A speed controller lies on each arm of a small quadcopter, and something has to hold it there, protect it from knocks and still let it cool.

- Arm: 15 mm wide, 4 mm thick, straight for the whole length concerned.
- Board: 40 mm long, 15 mm wide, 1.6 mm thick, its underside 1.5 mm above the arm on a soft thermal pad. The parts on top need 2.5 mm of height.
- Wires up to 2.3 mm thick are soldered on top at both ends of the board, 17 mm either side of its middle.
- The propeller blows down on it and passes at least 20 mm above the arm.
- It must go on and come off by hand, over the inner end of the arm.
- 800 a year.

A stretched sleeve holds board and arm together without screws, and silicone bears the heat. It is pressed between two mould halves round a mandrel that draws out along the arm.

The openings for arm and board are 14.6 mm wide on 15 mm parts, so the rubber grips both by 0.4 mm. Between them the passage narrows to 13.8 mm; these ledges keep the board at its height above the arm. Above the board there is 2.7 mm of room.

At 32 mm long the sleeve leaves 4 mm of board free at each end for the solder joints. The top and bottom walls are 1.1 mm. Five ribs at 6 mm pitch, 19 mm wide, take the knocks, and their tops stay 9 mm above the arm, well below the blades. In the four gaps between them are vents of 8 x 1.6 mm, which let the propeller's air reach the board.

The part in CadQuery (millimetres):

```python
"""Arm sleeve. Ribbed silicone sleeve along x; z = 0 is the top of the arm."""

import cadquery as cq

ARM_T = 4
ARM_W = 15
CORNER_R = 2
BOARD_T = 1.6
ESC_Z = 1.5
SLEEVE_L, SLEEVE_WALL, SLEEVE_TOP, SLEEVE_R, LEDGE = 32, 1.1, 6.9, 4.1, 0.6
RIBS, RIB_PITCH, RIB_L, RIB_W, RIB_TOP, RIB_R = 5, 6, 3.6, 19, 9, 5
SLEEVE_VENT, SLEEVE_GRIP = (1.6, 8), 0.4  # vents between the ribs, and how far arm and board stretch it

ON_FLOOR = (True, True, False)


def sleeve_passage():
    """Room for the arm, the speed controller between two ledges, and its wires."""
    room = (
        cq.Workplane("XY", origin=(0, 0, SLEEVE_WALL - ARM_T))
        .box(SLEEVE_L, ARM_W - 2 * LEDGE, SLEEVE_TOP + ARM_T - 2 * SLEEVE_WALL, centered=ON_FLOOR)
        .edges("|X")
        .fillet(SLEEVE_R - SLEEVE_WALL - LEDGE)
    )
    arm = cq.Workplane("XY", origin=(0, 0, -ARM_T)).box(SLEEVE_L, ARM_W - SLEEVE_GRIP, ARM_T, centered=ON_FLOOR)
    board = cq.Workplane("XY", origin=(0, 0, ESC_Z)).box(SLEEVE_L, ARM_W - SLEEVE_GRIP, BOARD_T, centered=ON_FLOOR)
    return room.union(arm).union(board)


passage = sleeve_passage()

skin = (
    cq.Workplane("XY", origin=(0, 0, -ARM_T - SLEEVE_WALL))
    .box(SLEEVE_L, ARM_W + 2 * SLEEVE_WALL, SLEEVE_TOP + ARM_T + SLEEVE_WALL, centered=ON_FLOOR)
    .edges("|X").edges(">Z").fillet(SLEEVE_R)
    .edges("|X").edges("<Z").fillet(SLEEVE_WALL)
)

rib = (
    cq.Workplane("XY", origin=(0, 0, -ARM_T / 2))
    .box(RIB_L, RIB_W, RIB_TOP + ARM_T / 2, centered=ON_FLOOR)
    .edges("|X").edges(">Z").fillet(RIB_R)
    .edges("|X").edges("<Z").fillet(CORNER_R)
    .faces("|X").edges().fillet(0.7)
)
ribs = cq.Workplane("XY").rarray(RIB_PITCH, 1, RIBS, 1).eachpoint(lambda loc: rib.val().moved(loc))

# let the propeller's air reach the board
vents = (
    cq.Workplane("XY", origin=(0, 0, ESC_Z + BOARD_T))
    .rarray(RIB_PITCH, 1, RIBS - 1, 1)
    .slot2D(SLEEVE_VENT[1], SLEEVE_VENT[0], 90)
    .extrude(RIB_TOP)
)

result = skin.union(ribs).cut(passage).cut(vents)
```
